Cameras hang under a drone on two long rods. Four of these parts carry the rods from the frame, through rubber that keeps vibration out of the picture.

Datum: rod axis, with y up and x toward the craft's centreline.
- Frame: its lower face is at y = 15. The plate is 2 mm thick, with 3.4 mm holes at x = 13 and 25 for M3 x 8 screws from above.
- Rubber grommet on the 10 mm rod: groove 14 mm across and 6 mm wide, with flanges of 16 mm on both sides.
- Collars 20 mm across press on the grommet along the rod.
- Load: in a hard landing the camera's overhang pulls the worst hanger down with about 350 N.
- Outdoor use.
- 2,000 a year.

The grommet's groove is 6 mm wide, so a flat piece of 6 mm plate fits it exactly. All the shape lies in that plane, which makes it a laser-cut profile in 6061-T6 with two tapped holes.

The eye is 22 mm across round a 14 mm seat. Its 4 mm walls give 2 x 4 x 6 = 48 mm², so 350 N is about 7 MPa of plain pull. The eye also backs the grommet's 16 mm flanges fully.

The foot reaches inboard to x = 29, 4 mm past the outer screw. The load hangs to one side of both screws and levers the foot about its toe. The toe's corner is rounded by 1.5 mm, so it bears on the frame out to x = 27.5. Shared by distance from there, the near screw takes about 645 N, which an M3 screw bears. The threads are 7 mm deep, and the screws fill 6 mm of them after the plate. The foot is 9 mm deep at the toe, and a sloping web runs from there into the eye. At the outer screw, the drill point of a blind hole would go 9.25 mm down and break through the foot's underside by 0.25 mm, which leaves a ragged pinhole. So the 2.5 mm tap drill goes right through the foot there, with the thread still 7 mm deep.

The model, in FreeCAD:

```python
"""Hanger."""

import math
import FreeCAD as App
import Part
from FreeCAD import Vector

M3 = 3
HANGER_T, HANGER_DROP, HANGER_D, HANGER_FOOT_H, HANGER_SCREWS = 6, 15, 22, 8, (13, 25)  # screws inboard of the rail
GROMMET_SEAT = 14


def tan(degrees):
    return math.tan(math.radians(degrees))


def tapped_hole(place, d, pitch, depth, drill=None):
    """A blind thread down (-y) from place, with its tap drill three pitches deeper unless drill is given."""
    core = (d - pitch) / 2
    drill = drill or depth + 3 * pitch
    down = Vector(0, -1, 0)
    thread = Part.makeCylinder(d / 2, depth, place, down)
    tap_drill = Part.makeCylinder(core, drill, place, down)
    point = Part.makeCone(core, 0, core * tan(31), place + down * drill, down)
    return thread.multiFuse([tap_drill, point]).removeSplitter()


def hanger_body():
    """An eye round the rail, and a foot that reaches inboard (+x)."""
    toe, under = HANGER_SCREWS[1] + 4, HANGER_DROP - HANGER_FOOT_H - 1
    bottom = -HANGER_T / 2
    points = [(0, 0), (HANGER_D / 2 - 3, -6), (HANGER_D, under), (toe, under), (toe, HANGER_DROP), (5, HANGER_DROP), (-5, 8), (0, 0)]
    outline = Part.makePolygon([Vector(x, y, bottom) for x, y in points])
    foot = Part.Face(outline).extrude(Vector(0, 0, HANGER_T))
    corners = [
        e for e in foot.Edges
        if e.BoundBox.ZLength > HANGER_T / 2
        and (e.CenterOfMass.x > HANGER_D - 1 or e.CenterOfMass.y > HANGER_DROP - 1)
    ]
    foot = foot.makeFillet(1.5, corners)
    eye = Part.makeCylinder(HANGER_D / 2, HANGER_T, Vector(0, 0, bottom))
    seat = Part.makeCylinder(GROMMET_SEAT / 2, HANGER_T + 2, Vector(0, 0, bottom - 1))
    return eye.fuse(foot).removeSplitter().cut(seat)


inner, outer = [Vector(x, HANGER_DROP, 0) for x in HANGER_SCREWS]
hanger = hanger_body()
hanger = hanger.cut(tapped_hole(inner, M3, 0.5, HANGER_FOOT_H - 1))
# the outer tap drill goes right through, as its point would break out of the foot
hanger = hanger.cut(tapped_hole(outer, M3, 0.5, HANGER_FOOT_H - 1, drill=HANGER_DROP))

result = hanger.removeSplitter()
Part.show(result)
```
